A toy's hand remote is split into a front with the keys and this rear half with the cells. Datum: the middle of the foot, on the seam; y rearward, z up.

- Front half: about 57 mm wide and 85 high at the seam. Bosses, 4.8 mm across, end at y 1.2, at (±17, 18) and (18.5, 74.5) in x and z. Screws are 2.3 x 8 mm.
- Two AAA cells stand side by side, 11 mm apart, centred at z 42. Their plates are 0.3 mm thick: two 9 mm wide below, one 20 mm wide above. End walls are 49.7 mm apart.
- The cell door comes from behind, with two tabs above and a captive 2.3 x 12 mm screw below.
- Key board: its back is at y -7.5. Thumbs press it rearward near (±9, 61).
- Half seats for two side caps (x ±29.4, z 62, 19.6 mm across), an antenna (x -17, z 84.3, 6.6 mm) and a 3 mm infrared emitter (top middle).
- It fits a child's hand. 100,000 a year.

The cells decide the depth. A bay 12.3 mm deep, with its wall, just stays behind the seam when the back lies at y 15. The half is moulded in ABS, 1.5 mm thick, and pulled square to the seam.

The bay is part of the shell. Slots 0.4 mm wide hold the contact plates, and lips 1.1 mm thick keep them upright. The door lies in a recess 1.5 mm deep; its tabs go behind the upper edge, and its screw goes into a boss below the bay.

Three tubes take the front's bosses in sockets and sink the screw heads. Two props reach forward to 0.05 mm behind the key board, so a hard press goes into the wall of the cell bay instead of bending the board.

Caps, antenna and emitter are trapped between the halves, in seats that open at the seam and need no slides. A rib stands under the emitter, between its leads. The inside edge round the back has a 1.5 mm radius.

The part in CadQuery (millimetres):

```python
"""Remote rear."""

import math
import cadquery as cq

WALL, PLAY = 1.5, 0.2
DRAFT, PIN_DRAFT = 1, 0.7  # of walls, and of bosses, ribs and holes
CORNER_R, ROOT_R = 0.75, 0.4  # inside corners between walls, and the roots of ribs and bosses
GATE_ROOM = 0.3  # the door's recess is so much wider beside the door's gate
PAST = 2  # a half body reaches so far past its seam, and is trimmed there
SIDES = (1, -1)  # toward +x and toward -x
PILOT_D = 1.8
CLEAR_D = 2.6
BOSS_D, HEAD_BORE_D, TUBE_D, SOCKET_DEPTH = 4.8, 5.0, 7.2, 1.0
DOOR_SCREW_L = 12
DOOR_NECK_L = 7
DRUM_RIB = 4.3  # from a drum's face to the back of the rib that holds its cap
RIB_T = 1.2
REMOTE_EDGE = [(0, 0.3), (12, 0.3), (21, 0), (23, 8), (25, 24), (24, 35), (24, 44), (28, 55), (29, 67), (26, 77), (14, 84), (0, 85.6)]  # guides its outline
REMOTE_H, REMOTE_HALF_W, REMOTE_DEPTH = 85, 29, 15
REMOTE_SWELL = [(-PAST, 0.05, 0.02), (6, -0.3, -0.15), (10.5, -1.5, -0.7), (13.6, -3.9, -1.9), (REMOTE_DEPTH, -7, -3.6)]  # depth, and how far sides and ends stand out
TRIM_X = 29.4
TRIM_Z = 62
TRIM_DRUM_R = 12.8
TRIM_R = 9.8
ANTENNA_X = -17
ANTENNA_Z = 84.3
ANTENNA_D = 6.6
ANTENNA_BASE_R = 6.2
ANTENNA_DOME = [(6.2, -1.6), (5.9, -0.2), (5.2, 1.1), (4.1, 1.9)]  # round its foot; radius, height
EMITTER_D, EMITTER_Z = 3, 82.6
REMOTE_SCREWS, REMOTE_MEET_Y = [(17, 18), (-17, 18), (18.5, 74.5)], 1.2
REMOTE_BAY_Z = 42
KEY_BOARD_Y = -7.5
KEY_BOARD_PROPS = [(s * 9, 61) for s in SIDES]
AAA = (2, 11, 10.3, 44.3)
CONTACT_T = 0.3
CONTACT_SLOT = 0.4
CONTACT_LIP = 1.5
TAIL_W = 2.6
DIMPLE_H = 0.8
SPRING_L = 4
DOOR_TAB_W = 6
DOOR_TAB_L = 1.6
DOOR_REACH = 4.9
DOOR_LUG_W, DOOR_LUG_ROOT_W, DOOR_LUG_L, DOOR_LUG_DEPTH = 8, 17, 5.3, 3.7
DOOR_GATE_W = 3


def tan(angle):
    return math.tan(math.radians(angle))


def facing(a, b):
    """The plane at a that looks toward b; its x is the product's x, or y if it looks along x."""
    way = (cq.Vector(b) - cq.Vector(a)).normalized()
    across = cq.Vector(0, 1, 0) if abs(way.x) > 0.7 else cq.Vector(1, 0, 0)
    return cq.Plane(a, across, way)


def pin(a, b, d, draft=0.0):
    """A round pin from a to b, d across at a; with draft it widens on its way."""
    length = (cq.Vector(b) - cq.Vector(a)).Length
    if draft:
        solid = cq.Solid.makeCone(d / 2, d / 2 + length * tan(draft), length)
    else:
        solid = cq.Solid.makeCylinder(d / 2, length)
    return cq.Workplane(obj=solid.moved(cq.Location(facing(a, b))))


def bar(a, b, w, h, r=0.0, draft=0.0):
    """A bar from a to b, w by h with corners r at a; with draft it widens on its way."""
    length = (cq.Vector(b) - cq.Vector(a)).Length

    def section(more):
        sketch = cq.Sketch().rect(w + 2 * more, h + 2 * more)
        return sketch.vertices().fillet(r + more).reset() if r else sketch

    base = cq.Workplane(facing(a, b))
    if draft:
        end = section(length * tan(draft)).moved(cq.Location(cq.Vector(0, 0, length)))
        return base.placeSketch(section(0), end).loft(ruled=True)
    return base.placeSketch(section(0)).extrude(length)


def axial(plane):
    """A workplane of radius and height, along the plane's normal."""
    return cq.Workplane(cq.Plane(plane.origin, plane.xDir, -plane.yDir))


def turned(profile, plane):
    """A profile of radius and height, turned about the plane's normal."""
    return axial(plane).polyline(profile).close().revolve(360, (0, 0, 0), (0, 1, 0))


def through(outline, y0, y1):
    """An outline of x and z, drawn out from y0 to y1."""
    return cq.Workplane("XZ", origin=(0, y0, 0)).polyline(outline).close().extrude(y0 - y1)


def both(half):
    """An outline from its right half."""
    return [*half, *((-x, z) for x, z in half[::-1] if x)]


def guided(points):
    """A smooth curve that begins and ends on its guide points and keeps inside the others."""
    points = [cq.Vector(p) for p in points]
    count = len(points)
    knots = [0, 0, 0, *range(count - 2), *[count - 3] * 3]
    passes = []
    for u in range(count - 2):
        k = min(u + 3, count - 1)
        d = points[k - 3:k + 1]
        for level in (1, 2, 3):
            for j in range(3, level - 1, -1):
                i = j + k - 3
                t = (u - knots[i]) / (knots[i + 4 - level] - knots[i])
                d[j] = d[j - 1] * (1 - t) + d[j] * t
        passes.append(d[3])
    tangents = [(points[1] - points[0]) * 3, (points[-1] - points[-2]) * 3]
    return cq.Edge.makeSpline(passes, tangents=tangents, parameters=[float(u) for u in range(count - 2)], scale=False)


def even(rows, count=22):
    """Rows at even steps, on curves that pass through the given ones and never overshoot them."""
    steps = [math.hypot(b[0] - a[0], max(abs(v - u) for u, v in zip(a[1:], b[1:]))) for a, b in zip(rows, rows[1:])]
    rates = [[(v - u) / h for u, v in zip(a, b)] for a, b, h in zip(rows, rows[1:], steps)]
    slopes = [rates[0], *([2 * p * q / (p + q) if p * q > 0 else 0 for p, q in zip(a, b)] for a, b in zip(rates, rates[1:])), rates[-1]]
    out = []
    for i in range(count):
        s, k = i * sum(steps) / (count - 1), 0
        while k < len(steps) - 1 and s > steps[k]:
            s, k = s - steps[k], k + 1
        t, h = s / steps[k], steps[k]
        out.append([(1 + 2 * t) * (1 - t) ** 2 * a + t * (1 - t) ** 2 * h * p + t * t * (3 - 2 * t) * b + t * t * (t - 1) * h * q for a, b, p, q in zip(rows[k], rows[k + 1], slopes[k], slopes[k + 1])])
    return out


def shrunk(rows, by):
    """The rows of a surface that lies so far inside."""
    if not by:
        return rows
    fine, low, high, out = even(rows, 400), rows[0][0], rows[-1][0], []
    for row in rows:
        z = row[0] - by * (row[0] - low) / (high - low)
        near = [(r, math.sqrt(max(by * by - (r[0] - z) ** 2, 0))) for r in fine if abs(r[0] - z) <= by + 1e-6]
        out.append((z, *(min(r[i] - reach for r, reach in near) for i in (1, 2))))
    return out


def drum(plane, r, cap_r, length):
    """The slanted drum round a side cap; the plane is its outer face."""
    return turned([(0, -length), (r + length * tan(9), -length), (r, -1.4), (r - 0.4, -0.6), (r - 1.2, -0.15), (cap_r - 0.5, 0), (0, 0)], plane)


def drum_room(plane, r, cap_r, length):
    """The hollow of a drum, with the slot that traps its cap's flange."""
    slot, rib = -WALL - 1.7, -DRUM_RIB
    return turned([(0, -length), (r - WALL + (length - 1.4) * tan(9), -length), (r - WALL + 0.4, rib - 0.2), (cap_r - 0.6, rib), (cap_r - 0.6, slot), (cap_r + 1.5, slot + 0.12), (cap_r + 1.5, -WALL - 0.08), (cap_r + 0.15, -WALL), (cap_r + 0.15, 3), (0, 3)], plane)


def drum_backing(plane, r):
    """The wall behind that slot, where the shell alone is too thin for it; it runs from the seam to the shell's back."""
    backing = bar((0, 0, 3 - DRUM_RIB), (-20, 0, 3 - DRUM_RIB), 2 * r, 6, 0, PIN_DRAFT)
    return cq.Workplane(obj=backing.val().moved(cq.Location(plane)))


def remote_body(inset=0.0):
    sections = []
    for depth, wide, tall in even(shrunk(REMOTE_SWELL, inset), 12):
        right = [(x + wide * x / REMOTE_HALF_W - inset * (1 - x / REMOTE_HALF_W) * min(x / 21, 1), depth, z + tall * (2 * z / REMOTE_H - 1)) for x, z in REMOTE_EDGE]
        sections.append(cq.Wire.assembleEdges([guided(right), guided([(-x, y, z) for x, y, z in right[::-1]])]))
    return cq.Workplane(obj=cq.Solid.makeLoft(sections))


def trim_plane(s):
    return cq.Plane((s * TRIM_X, 0, TRIM_Z), (0, -1, 0), (s, 0, 0))


ANTENNA_PLANE = cq.Plane((ANTENNA_X, 0, ANTENNA_Z), (0, -1, 0), (0, 0, 1))
REMOTE_BAY = (0, REMOTE_DEPTH, REMOTE_BAY_Z)

# Width, length from end wall to end wall, and depth of the floor under the mouth of the door's recess
cells, pitch, cell_d, cell_l = AAA
w, length, depth = cells * pitch + 0.4, DIMPLE_H + cell_l + SPRING_L + 2 * CONTACT_T, WALL + cell_d + 0.5

# Each contact's middle, its end of the bay (1 the upper), and how many cells it touches; the cells lie in series
contact_spots = [(-pitch / 2, -1, 1), (0, 1, 2), (pitch / 2, -1, 1)]

# The door's screw, the heights of its lower and upper edge, and its tabs
seat, screw_z = -DOOR_LUG_DEPTH + WALL, -length / 2 - DOOR_LUG_L
low, top = PLAY - WALL - length / 2, length / 2 + DOOR_REACH
door_tab_xs = [s * (w / 2 - DOOR_TAB_W + 1) for s in SIDES]


def door_neck(more=0.0):
    """The flared neck that ties the screw's lug to the door."""
    return both([(DOOR_LUG_W / 2 - 0.5 + more, screw_z), (DOOR_LUG_ROOT_W / 2 + more, low + 0.5 - more), (DOOR_LUG_ROOT_W / 2 + more, low + 1)])


def bay_pocket():
    mid = (low + top) / 2
    notch_low = length / 2 + WALL + PLAY
    notch_z, notch_h = (notch_low + top + PLAY) / 2, top + PLAY - notch_low
    pocket = (
        bar((0, -WALL, mid), (0, 3, mid), w + 2 * WALL, top - low + 2 * PLAY, 1.5)
        .union(bar((w / 2 + WALL, -WALL, 0), (w / 2 + WALL, 3, 0), 2 * GATE_ROOM, DOOR_GATE_W + 2, 0.25))  # room for the door's gate
        .union(bar((0, -depth, 0), (0, 0, 0), w, length - 2 * CONTACT_LIP, 0, PIN_DRAFT).faces("<Y").edges().fillet(CORNER_R))
    )
    for at, end, count in contact_spots:
        wide, slot = count * pitch - 2, end * (length - CONTACT_SLOT) / 2
        pocket = pocket.union(bar((at, -depth, slot), (at, 0, slot), wide + 0.1, CONTACT_SLOT, 0, PIN_DRAFT))
        pocket = pocket.union(bar((at, -depth, end * (length / 2 - 1.3)), (at, 0, end * (length / 2 - 1.3)), wide - 2, 2, 0, PIN_DRAFT))
        if count == 1:
            pocket = pocket.union(bar((at, -depth - WALL - 1, end * (length / 2 - 0.5)), (at, -depth + 1, end * (length / 2 - 0.5)), TAIL_W + 0.4, 1))
    for at in door_tab_xs:
        pocket = pocket.union(bar((at, -2 * WALL - 0.5, notch_z), (at, 0, notch_z), DOOR_TAB_W + 2 * PLAY, notch_h))
    return (
        pocket
        .union(bar((0, -DOOR_LUG_DEPTH, screw_z), (0, 3, screw_z), DOOR_LUG_W, DOOR_LUG_W, 3.9, DRAFT))
        .union(through(door_neck(PLAY), -WALL, 3))
        .union(pin((0, seat - DOOR_NECK_L, screw_z), (0, seat, screw_z), CLEAR_D, PIN_DRAFT))
        .union(pin((0, seat - DOOR_NECK_L + 0.5, screw_z), (0, seat - DOOR_SCREW_L - 1, screw_z), PILOT_D + 0.1, -PIN_DRAFT))
    )


def bay_walls():
    """The bay's back and the door screw's boss, as they stand in the room."""
    mid = (low + top) / 2
    ledge_y = -2 * WALL
    foot = cq.selectors.BoxSelector(
        (-w / 2 - 2, ledge_y - 0.1, -length / 2 - 2), (w / 2 + 2, ledge_y + 0.1, length / 2 + 2), boundingbox=True
    )
    return (
        bar((0, -depth - 1.4, 0), (0, 3, 0), w + 2.8, length + 2.8, 1, PIN_DRAFT)
        .union(bar((0, ledge_y, mid), (0, 3, mid), w + 5.6, top - low + 3, 2.5))
        .edges(foot).fillet(CORNER_R)
        .union(bar((0, -DOOR_LUG_DEPTH - WALL, screw_z), (0, 3, screw_z), DOOR_LUG_W + 3, DOOR_LUG_W + 3, 1, PIN_DRAFT))
        .union(through(door_neck(WALL + PLAY), -2 * WALL, 3))
        .union(pin((0, seat - DOOR_SCREW_L - 0.2, screw_z), (0, 0, screw_z), BOSS_D, PIN_DRAFT))
        .union(bar((0, 1 - depth, screw_z + 3), (0, 0, screw_z + 3), RIB_T, 3, 0, PIN_DRAFT))
    )


def remote_outside():
    body = remote_body()
    for s in SIDES:
        body = body.union(drum(trim_plane(s), TRIM_DRUM_R, TRIM_R, 7))
    antenna_foot = (
        axial(ANTENNA_PLANE)
        .spline(ANTENNA_DOME)
        .lineTo(0, ANTENNA_DOME[-1][1])
        .lineTo(0, -7)
        .lineTo(ANTENNA_BASE_R + 1, -7)
        .close()
        .revolve(360, (0, 0, 0), (0, 1, 0))
    )
    body = body.union(antenna_foot)
    for x, z in REMOTE_SCREWS:
        body = body.cut(pin((x, REMOTE_MEET_Y + WALL, z), (x, 50, z), HEAD_BORE_D, PIN_DRAFT))
        body = body.cut(pin((x, REMOTE_MEET_Y - 1, z), (x, REMOTE_MEET_Y + WALL, z), CLEAR_D))
    for x, z in KEY_BOARD_PROPS:
        body = body.union(pin((x, KEY_BOARD_Y - 1, z), (x, 0, z), 6))
    return body.cut(bay_pocket().translate(REMOTE_BAY))


def remote_room():
    # All that lies past the seam, and the hollow of the shell
    room = bar((0, 0, 30), (0, -120, 30), 300, 360).union(remote_body(WALL).faces(">Y").edges().fillet(WALL))
    room = room.cut(drum_backing(ANTENNA_PLANE, ANTENNA_BASE_R))
    for s in SIDES:
        room = room.cut(drum_backing(trim_plane(s), TRIM_DRUM_R))
    for s in SIDES:
        room = room.union(drum_room(trim_plane(s), TRIM_DRUM_R, TRIM_R, 8))
    room = room.union(drum_room(ANTENNA_PLANE, ANTENNA_BASE_R, ANTENNA_D / 2, 8))
    room = room.cut(bar((0, 0, EMITTER_Z + 1), (0, REMOTE_DEPTH, EMITTER_Z + 1), 1.4, 4.6, 0, PIN_DRAFT))  # a rib under the emitter, between its leads
    room = room.union(pin((0, 0, EMITTER_Z), (0, 0, REMOTE_H + 2), EMITTER_D + PLAY))
    room = room.union(pin((0, 0, EMITTER_Z), (0, 0, EMITTER_Z + 1.2), EMITTER_D + 1))

    # The bay's walls, with a radius where they meet the shell
    walls = bay_walls().translate(REMOTE_BAY)
    old = cq.Compound.makeCompound(room.edges().vals() + walls.edges().vals())
    room = (
        room.cut(walls)
        .edges()
        .filter(lambda e: cq.Vertex.makeVertex(*e.positionAt(0.4).toTuple()).distance(old) > 1e-4)
        .fillet(ROOT_R)
    )

    # Where the core reaches up behind the wall for the door's tabs
    tab_z = top + DOOR_TAB_L / 2 + PLAY
    for at in door_tab_xs:
        way = bar((at, -5, tab_z), (at, -WALL, tab_z), DOOR_TAB_W + 4 * PLAY, DOOR_TAB_L + 2 * PLAY)
        room = room.union(way.translate(REMOTE_BAY))

    # Screw tubes; each takes its boss in a socket
    for x, z in REMOTE_SCREWS:
        tube = pin((x, REMOTE_MEET_Y - SOCKET_DEPTH, z), (x, 50, z), TUBE_D, PIN_DRAFT)
        socket = pin((x, REMOTE_MEET_Y - 2, z), (x, REMOTE_MEET_Y, z), BOSS_D + PLAY)
        room = room.cut(tube.cut(socket))
    for x, z in KEY_BOARD_PROPS:
        room = room.cut(pin((x, KEY_BOARD_Y + 0.05, z), (x, 2, z), 2.4, DRAFT))
    return room


outside = remote_outside()
room = remote_room()

result = outside.cut(room)
```
